This cross wall of a flooded underwater vehicle holds the front ends of two electronics housings and passes the crane's pull, 4,000 N upward at the centre, into the frame. With x from the centreline and z from the ground, it meets: the 170 mm housings at x ±87, z 298, each with four M6 threads on a 128 mm circle at 45° and plugs within 92 mm; a deck on top at z 385, screwed at x ±87, and a lifting beam screwed at x ±11; side plates with M6 threads at x ±155, z 222 and 368; rails with M6 screws at x ±186, z 320; two 4 mm hoses at x ±2, z 232; and the fairing's inner flanks at about x ±201, leaning in 3° from z 320, with M5 screws at z 287 and 353. A battery slides through beneath, up to z 207; one wall a year, for seawater.

Nearly everything meets this wall at a flat face or an edge, so I make it one laser-cut plate of 6061, with its edges drilled and tapped in a jig. The edges set the thickness: an M6 thread in 10 mm leaves 2 mm of metal on each side.

The lower edge is cut straight at z 210, 3 mm over the battery. Two 104 mm windows let the housings' plugs pass and still leave room for their screws. One 14 mm hole takes both hoses.

The windows are the weak places under the crane. Half the pull, 2,000 N, crosses each as shear, shared by strips about 35 mm deep above and below. At the window's end each strip sees 1,000 N x 52 mm over 10 x 35² / 6 mm³, or 25 MPa. That is far below the yield of 6061-T6. The flanks follow the fairing's lean, so its skin lies flat when screwed on. The plate is anodised.

The part in FreeCAD (millimetres):

```python
"""Tube bulkhead. Hangs over the battery and carries the front caps of both electronics tubes.
Drawn lying flat: x runs from the centreline, y is the height above the ground, and the face that the housings sit on is at z = 0."""

import math
import FreeCAD as App
import Part
from FreeCAD import Vector

X, Y, Z = Vector(1, 0, 0), Vector(0, 1, 0), Vector(0, 0, 1)
SIDES = (1, -1)  # port, starboard
HULL = [(130, 196), (300, 203), (600, 206), (900, 201), (1200, 182), (1500, 154), (1800, 128), (1955, 115)]  # station, half breadth
WALL, LEAN = 3.4, 3  # the flanks lean in from the seam
SEAM_Z = 320
PLATE = 10
TUBE_WALL_Y = 750  # front face of the bulkhead
DECK_Z = 385
CHEEK_X = 155
CHEEK_BOTTOM = 210
CHEEK_AFT_Z = (222, 368)
DECK_SCREW_X = 87
PANEL_SCREW_Z = (SEAM_Z + 33, SEAM_Z - 33)
BEAM_SCREW_X = 11
CAP_MOUNT_PCD = 128
CAP_WINDOW_D = 104
TUBE_X = 87
TUBE_Z = 298
HOSE_WAY_Z = 232
RAIL_SCREW_X = 186
THREADS = {5: 0.8, 6: 1}  # pitches


def tapped(at, along, m, engaged, above=0.5):
    """A thread that runs two pitches past the screw's tip, in a hole three pitches deeper.
    The thread is at its major diameter, and the blind end has the drill's point."""
    lead = THREADS[m]
    r = round((m - lead) * 20) / 40
    depth = engaged + 5 * lead
    return [
        Part.makeCylinder(m / 2, above + engaged + 2 * lead, at - along * above, along),
        Part.makeCylinder(r, depth, at, along),
        Part.makeCone(r, 0, r / math.tan(math.radians(59)), at + along * depth, along),
    ]


def hull_bends():
    """Second derivatives of the fair curve through the hull's rows."""
    bends = [0.0] * len(HULL)
    for _ in range(60):
        for k in range(1, len(HULL) - 1):
            a, b, c = HULL[k - 1:k + 2]
            g, h = b[0] - a[0], c[0] - b[0]
            bends[k] = (6 * ((c[1] - b[1]) / h - (b[1] - a[1]) / g) - g * bends[k - 1] - h * bends[k + 1]) / (2 * (g + h))
    return bends


def hull_half(y):
    """The hull's half breadth at the seam."""
    k = max([0] + [i for i, row in enumerate(HULL[:-1]) if row[0] <= y])
    bends = hull_bends()
    a, b, p, q = HULL[k], HULL[k + 1], bends[k], bends[k + 1]
    h = b[0] - a[0]
    t = (y - a[0]) / h
    return (1 - t) * a[1] + t * b[1] + h * h / 6 * (((1 - t) ** 3 - 1 + t) * p + (t ** 3 - t) * q)


def wall_blank():
    """The bulkhead's outline: it meets the fairing on the flanks."""
    half = min(hull_half(TUBE_WALL_Y), hull_half(TUBE_WALL_Y + PLATE))
    lean = math.radians(LEAN)
    seam = half - (WALL + 0.15) / math.cos(lean)
    port = [(seam - abs(z - SEAM_Z) * math.tan(lean), z) for z in (CHEEK_BOTTOM, SEAM_Z, DECK_Z)]
    points = [Vector(x, z, 0) for x, z in port + [(-x, z) for x, z in port[::-1]]]
    return Part.Face(Part.makePolygon(points + points[:1]))


def panel_thread(z, side):
    """A thread in the bulkhead's edge for the fairing, square to the hull's flank."""
    y = TUBE_WALL_Y + PLATE / 2
    slope = math.tan(math.radians(LEAN))
    breadth = hull_half(y) - abs(z - SEAM_Z) * slope
    normal = Vector(side, math.copysign(slope, z - SEAM_Z), hull_half(y + 0.5) - hull_half(y - 0.5))
    normal.normalize()
    return tapped(Vector(side * breadth, z, PLATE / 2) - normal * WALL, -normal, 5, 9, above=2)


def both(*points):
    return [(s * x, z) for x, z in points for s in SIDES]


def bolt_circle(x, z, pcd, angles=(45, 135, 225, 315)):
    return [(x + pcd / 2 * math.cos(math.radians(a)), z + pcd / 2 * math.sin(math.radians(a))) for a in angles]


def discs(d, points):
    return [Part.makeCylinder(d / 2, PLATE + 2, Vector(x, y, -1)) for x, y in points]


screws = [*both(*((CHEEK_X, z) for z in CHEEK_AFT_Z)), *(p for s in SIDES for p in bolt_circle(s * TUBE_X, TUBE_Z, CAP_MOUNT_PCD))]
cuts = [*discs(14, [(0, HOSE_WAY_Z)]), *discs(CAP_WINDOW_D, both((TUBE_X, TUBE_Z))), *discs(6.6, screws)]
cuts += discs(6, both((RAIL_SCREW_X, SEAM_Z)))  # M6 threads right through

for s in SIDES:
    for z in PANEL_SCREW_Z:
        cuts += panel_thread(z, s)
    for x in (DECK_SCREW_X, BEAM_SCREW_X):
        cuts += tapped(Vector(s * x, DECK_Z, PLATE / 2), -Y, 6, 14)

result = wall_blank().extrude(Z * PLATE).cut(cuts).removeSplitter()
Part.show(result)
```
